- Backbone of an aircraft's port boom. 40 a year.
- Datum: x to port from the boom's middle, y aft, z above ground. Units stand on the keel's top, z = 329.
- Lift motors at y = ±660: two M5 screws each, 22 mm ahead and behind. A 3 mm pin at x = −7, 20 mm aft of each motor's axis, fixes which way it leans.
- M4 screws at y = −159, −99, 222, 278, 347 and 403; M3 at 105 and 155. All go in from below.
- 16 mm legs cross it at y = −546 and 529, their tops leaning forward by 19°.
- Frames bonded round it at y = −20 and 60 hang it from the wing. Others at 750 and 850 hold the tail.
- Room: 28.8 mm wide, from z = 301 up.
- Loads: 220 N up at each motor; on landing, 410 N at a foot at y = −442 and 290 N at y = 633.

Long, straight and bent mostly up and down: a drawn square tube is the natural choice. 25 × 25 × 2 mm fits the room, and 7075-T6 yields at 500 MPa. It is sawn to 1,575 mm, from 50 mm ahead of the front motor to just past the last tail frame.

The frames at the wing sit on undrilled tube. The worst places are the screw holes at y = −99 and 105. At the first, 410 N at 0.343 m is 141 N·m, on a section modulus of about 900 mm³, so 155 MPa; the second sees about the same.

Screws go in from below. Their heads pass a larger hole in the lower wall and bear under the upper one, so they clamp a single wall and can't crush the tube. The legs pass through 18.5 mm holes, set apart in the two walls to follow the rake. Those lie near the motors, where bending is low.

The pin holes at x = −7 make the keel handed. All holes are drilled in a jig, and the tube is anodised.

The part in FreeCAD (millimetres):

```python
"""Port keel.

The tube is drawn with its underside on z = 0, which lies 304 mm above the ground. KEEL_Z, KEEL_TOP and the heights in on_leg count from the ground.
"""

import math

import FreeCAD as App
import Part
from FreeCAD import Vector

PORT = 1
Z = Vector(0, 0, 1)
DOWN = Vector(0, 0, -1)
PLAY = 0.2
TUBE_R = 3
CLEAR = {3: 3.4, 4: 4.5, 5: 5.5, 6: 6.6}  # clearance holes, ISO 273
ESC = (50, 80, 20, 56)
KEEL, KEEL_WALL, KEEL_Z, KEEL_Y = 25, 2, 304, (-710, 865)
KEEL_TOP = KEEL_Z + KEEL
DOCK = (44, 110, 24, 60)
DOCK_Y = -129
JUNCTION_Y = 130
JUNCTION_HOLES = 25
ESC_Y = (250, 375)
FOOT_Y, FOOT_D, RAKE = (-442, 633), 30, 19
LEG_WAY = Vector(0, -math.sin(math.radians(RAKE)), math.cos(math.radians(RAKE)))  # from the foot up
ROTOR_Y = 660
MOUNT_SCREWS = 22
MOUNT_PIN = (3, 10)
MOUNT_PIN_AT = (-7, 20)


def rounded_bar(size, radius, z):
    """A square bar along the keel, with its underside at height z."""
    bar = Part.makeBox(size, KEEL_Y[1] - KEEL_Y[0], size, Vector(-size / 2, KEEL_Y[0], z))
    return bar.makeFillet(radius, [e for e in bar.Edges if e.BoundBox.YLength > size + 1])


def drill(shape, holes):
    """Plain holes."""
    return shape.cut([Part.makeCylinder(d / 2, depth, Vector(*at), way) for d, at, way, depth in holes])


def on_leg(foot_y, z):
    """The point of a leg's axis at height z."""
    return Vector(0, foot_y, FOOT_D / 2) + LEG_WAY * ((z - FOOT_D / 2) / LEG_WAY.z)


MOUNT_SCREW_Y = [y + s * MOUNT_SCREWS for y in (-ROTOR_Y, ROTOR_Y) for s in (-1, 1)]
UNIT_SCREW_Y = [y + s * unit[3] / 2 for y, unit in ((DOCK_Y, DOCK), *((y, ESC) for y in ESC_Y)) for s in (-1, 1)]
JUNCTION_SCREW_Y = [JUNCTION_Y + y for y in (JUNCTION_HOLES, -JUNCTION_HOLES)]
KEEL_SCREWS = [(d, head_room, y) for d, head_room, stations in ((5, 10.5, MOUNT_SCREW_Y), (4, 8.5, UNIT_SCREW_Y), (3, 6.5, JUNCTION_SCREW_Y))
               for y in stations]
KEEL_HOLES = [*(hole for d, head_room, y in KEEL_SCREWS for hole in ((CLEAR[d], (0, y, KEEL), DOWN, 6), (head_room, (0, y, 0), Z, 8))),
              *((18.5, (0, on_leg(y, KEEL_TOP - KEEL_WALL / 2).y, KEEL), DOWN, 10) for y in FOOT_Y),
              *((18.5, (0, on_leg(y, KEEL_Z + KEEL_WALL / 2).y, 0), Z, 10) for y in FOOT_Y)]


def keel_holes(side):
    """The holes for the mounts' pins make a keel handed, so that its motors can only lean outward."""
    return [*KEEL_HOLES, *((MOUNT_PIN[0] + PLAY, (side * MOUNT_PIN_AT[0], y + side * MOUNT_PIN_AT[1], KEEL), DOWN, 6) for y in (-ROTOR_Y, ROTOR_Y))]


side = PORT
size = KEEL
wall = KEEL_WALL
holes = keel_holes(side)

tube = rounded_bar(size, TUBE_R, 0).cut(rounded_bar(size - 2 * wall, TUBE_R - wall, wall))

result = drill(tube, holes)
Part.show(result)
```
